This tube carries an eyepiece of an opera glass in and out of its barrel by 14 mm. Distances run from its eye end, which butts against a flat plate.

- An eyecup screws in from that end through the plate, with 4 mm of M18 x 0.5 thread.
- A plated brass collar guides the tube in a 20 mm bore, 9 mm long. Fully out, the collar covers 14 to 23 mm.
- A felt wiper, 2 mm wide, then touches the tube from 25 to 27 mm. The tube must never leave it, and must enter it at assembly without tearing it.
- Fully in, the front lens is 33.1 mm away.
- Light comes through from the stage end and needs at least 17 mm clear, without reflections.

The outside shows when drawn out and must slide smoothly. Order quantity: 2,000 a year, two per glass.

Length follows from the two ends of travel. Fully out, the tube must pass the felt at 27 mm; fully in, it must stop short of the lens at 33.1 mm. At 31 mm it has 4 mm in hand at one end and about 2 mm at the other.

I turn it from 6061 aluminium to 19.9 mm, which leaves 0.08 mm of play once anodised. Sliding face, end face and thread are cut in one chucking, so the eyecup stands true to the slide. The bore is 17.5 mm, which leaves a 1.2 mm wall and also serves as the core diameter of the M18 thread. That thread is cut 5 mm deep for the 4 mm that engage.

A 0.6 mm chamfer at the stage end leads the tube into the felt. The outside is polished before anodising and the bore is blackened.

The part in CadQuery (millimetres):

```python
"""Draw tube. It has 0.08 of play once coated; the eyecups are tightened while both tubes stand in their collars."""

import cadquery as cq

GAP = 0.1  # play of the tube in its collar, before coating
EDGE = 0.3  # half the chamfer that leads the stage end into the felt
FINE = 0.5
GUIDE_D = 20
TUBE_L = 31
TUBE_D = GUIDE_D - GAP
CUP_THREAD = 18
TUBE_THREAD_L = 5


result = (
    cq.Workplane("XY")
    .circle(TUBE_D / 2)
    .extrude(TUBE_L)
    .faces(">Z")
    .edges()
    .chamfer(2 * EDGE)
    .faces(">Z")
    .workplane()
    .hole(CUP_THREAD - FINE)
    .faces("<Z")
    .workplane()
    .hole(CUP_THREAD, TUBE_THREAD_L)
)
```
